Please design the seal that starts the air brake at each end of a small cylinder. It sits in a groove 22 mm across and 5 mm wide. Take the groove's inner wall as zero: behind it opens an 18 mm pocket that leads to the port. From 5 to 6.5 mm the way out to the piston is 18.8 mm across, and nothing may stand past 6.5 mm.

A plastic sleeve on the piston comes in from that side. It is 14 mm across at its tip, 15.6 mm after 2 mm, and 16 mm at its root, and may arrive 0.2 mm off the groove's centre. From then on, air trapped on the piston side must not pass: 65 bar at worst, at up to 70 °C. When the port is supplied, air must flow freely the other way, at least as well as through a 4.5 mm hole. Quantity: 100,000 a year.

One moulded TPU ring can do both jobs if it floats. Its heel is 21.2 mm across and 3.6 mm thick. Trapped air presses it onto the pocket's rim, which it overlaps by 1.6 mm all round. Supply air lifts it 0.6 mm onto six lugs, 0.8 mm high, and flows round it through a ring of 27 mm², or an estimated 23 mm² once the sleeve spreads it; a 4.5 mm hole has 16 mm².

The lip's edge is 15.3 mm across, so every part of the sleeve behind its lead presses it open. Its end flares to 15.7 mm and so catches the 14 mm tip from 0.85 mm off centre; with the ring's play of about 0.25 mm, 0.45 mm can occur. Lifted, the lip ends at 6.4 mm, just inside the limit.

The thick heel is there to keep the ring from being pushed into the pocket. I estimate that it holds about 70 bar hot, a thin margin to be tested.

The part in FreeCAD (millimetres):

```python
"""Cushion seal. A check valve that floats in its groove. Trapped air presses its heel on the pocket's rim and its lip on the sleeve;
supply air lifts it onto its lugs and passes round its back."""

import FreeCAD as App
import Part
from FreeCAD import Vector

SLEEVE_D = 16
PRELOAD, HEEL_GAP, LIP_ROOT_T, LIP_T, LIP_EDGE = 0.35, 0.15, 0.8, 0.65, 0.4
CHECK_D, CHECK_L, CHECK_HEEL = 21.2, 5.8, 3.6  # cushion seal
LUGS, LUG_W, LUG_H, LUG_R = 6, 2.5, 0.8, 10.7

# The lip presses inward on the sleeve. Its edge stands back from its end, where the mould parts.
sleeve_r = SLEEVE_D / 2
outline = [
    (sleeve_r + HEEL_GAP, 0),
    (CHECK_D / 2, 0),
    (CHECK_D / 2, CHECK_HEEL),
    (sleeve_r + HEEL_GAP + LIP_ROOT_T, CHECK_HEEL),
    (sleeve_r - PRELOAD + LIP_T, CHECK_L),
    (sleeve_r - PRELOAD + LIP_EDGE / 2, CHECK_L),
    (sleeve_r - PRELOAD, CHECK_L - LIP_EDGE),
    (sleeve_r + HEEL_GAP, CHECK_HEEL),
]
points = [Vector(r, 0, z) for r, z in outline]
profile = Part.Face(Part.makePolygon(points + points[:1]))
seal = profile.revolve(Vector(0, 0, 0), Vector(0, 0, 1), 360)

lug_l = LUG_R - SLEEVE_D / 2 - PRELOAD
lugs = []
for i in range(LUGS):
    lug = Part.makeBox(lug_l, LUG_W, LUG_H, Vector(LUG_R - lug_l, -LUG_W / 2, CHECK_HEEL))
    lug.rotate(Vector(0, 0, 0), Vector(0, 0, 1), (i + 0.5) * 360 / LUGS)
    lugs.append(lug)

result = seal.multiFuse(lugs).removeSplitter()
Part.show(result)
```
